Behind a server card's circuit board, this part guards the solder joints and spreads the load of nineteen M2.5 screws. Their button heads are 4.7 mm across and 1.4 mm high. Nothing, heads included, may stand more than 2.67 mm behind the board's rear face. Solder tails project 0.6 mm, and a 0.25 mm insulating film will line the part.

With x from the board's bracket end and y from its finger tips, the board covers x 0 to 266.7 and y 12.75 to 108.1. A bay from x 12.2 to 218.8 above y 101.5 stays open. Beside the bay, the card's frame reaches back over the board's top edge, from y 108.67 up at the board's rear face and, with its draft, from y 108.8 up 2.5 mm behind it. Eight screws, loaded with 29 N each by a cooler, lie at (126 ± 32.5, 58.4 ± 22) and (126 ± 22, 58.4 ± 32.5). The others are at x 52 and 200 with y 20.8, 58.4 and 93.6, and at (250, 66), (8.5, 17.7), (7, 103.2), (260, 17.7) and (260, 103.2). Make 100,000 a year.

Heads of 1.4 mm on a flat 1 mm plate would use 2.4 mm and leave no room for the solder tails. The plate is therefore dimpled at every screw: the dimple is the spacer on one side and the seat for the head on the other.

It is 1 mm aluminium, 5052-H32, which forms without cracking, and comes from a progressive die before anodising. Each dimple is 1.5 mm deep, so the plate ends 2.5 mm behind the board and the heads lie 0.1 mm below its outer face. The tails keep 1.5 − 0.25 − 0.6 = 0.65 mm to the film.

The dimple's floor is 5.5 mm across for the 4.7 mm head. Its walls slope at 45 degrees, which a shallow press stroke can form. Screw holes are 2.7 mm. The outline follows the board, but runs 0.2 mm past its top edge, which leaves 0.45 mm to the frame at the plate's depth. It steps round the bay and has 1 mm corners.

CAD program (CadQuery, mm):

```python
"""Backplate.

x and y as in the brief; z runs from the plate's outer face toward the board, whose rear face is at z 2.5.
"""

import cadquery as cq

LENGTH = 266.7
EDGE = 12.75
BOARD_TOP = 108.1
MIDDLE = 58.4  # y of the middle of the eight screws that the cooler loads
BAY_START, BAY_END, BAY_FLOOR = 13, 218, 101.5
CATCH_DEPTH = 0.8
M_CLEAR = 2.7
SHROUD_SCREWS = [(8.5, 17.7), (7, 103.2), (260, 17.7), (260, 103.2)]
FRAME_SCREWS = [(x, y) for x in (52, 200) for y in (20.8, MIDDLE, 93.6)] + [(250, 66)]
BACK_T = 1
DIMPLE_H = 1.5
DIMPLE_D = 5.5
GPU_X = 126
RING_LINE = 32.5
RING_SCREWS = [(GPU_X + i * a, MIDDLE + j * b) for a, b in ((RING_LINE, 22), (22, RING_LINE)) for i in (-1, 1) for j in (-1, 1)]

BACK_TOP, BACK_BAY_START, BACK_BAY_END = BOARD_TOP + 0.2, BAY_START - CATCH_DEPTH, BAY_END + CATCH_DEPTH
BACK_EDGE = [(0, EDGE), (LENGTH, EDGE), (LENGTH, BACK_TOP), (BACK_BAY_END, BACK_TOP), (BACK_BAY_END, BAY_FLOOR),
             (BACK_BAY_START, BAY_FLOOR), (BACK_BAY_START, BACK_TOP), (0, BACK_TOP)]
DIMPLES = RING_SCREWS + FRAME_SCREWS + SHROUD_SCREWS

plate = cq.Workplane("XY").polyline(BACK_EDGE).close().extrude(BACK_T).edges("|Z").fillet(1)

# dimples stand it off the board and sink the screw heads
cone = cq.Solid.makeCone(DIMPLE_D / 2 + DIMPLE_H, DIMPLE_D / 2, DIMPLE_H)
cones = cq.Workplane("XY").pushPoints(DIMPLES).eachpoint(cone)
plate = plate.union(cones.translate((0, 0, BACK_T))).cut(cones)

holes = cq.Workplane("XY").pushPoints(DIMPLES).circle(M_CLEAR / 2).extrude(BACK_T + DIMPLE_H)
result = plate.cut(holes)
```
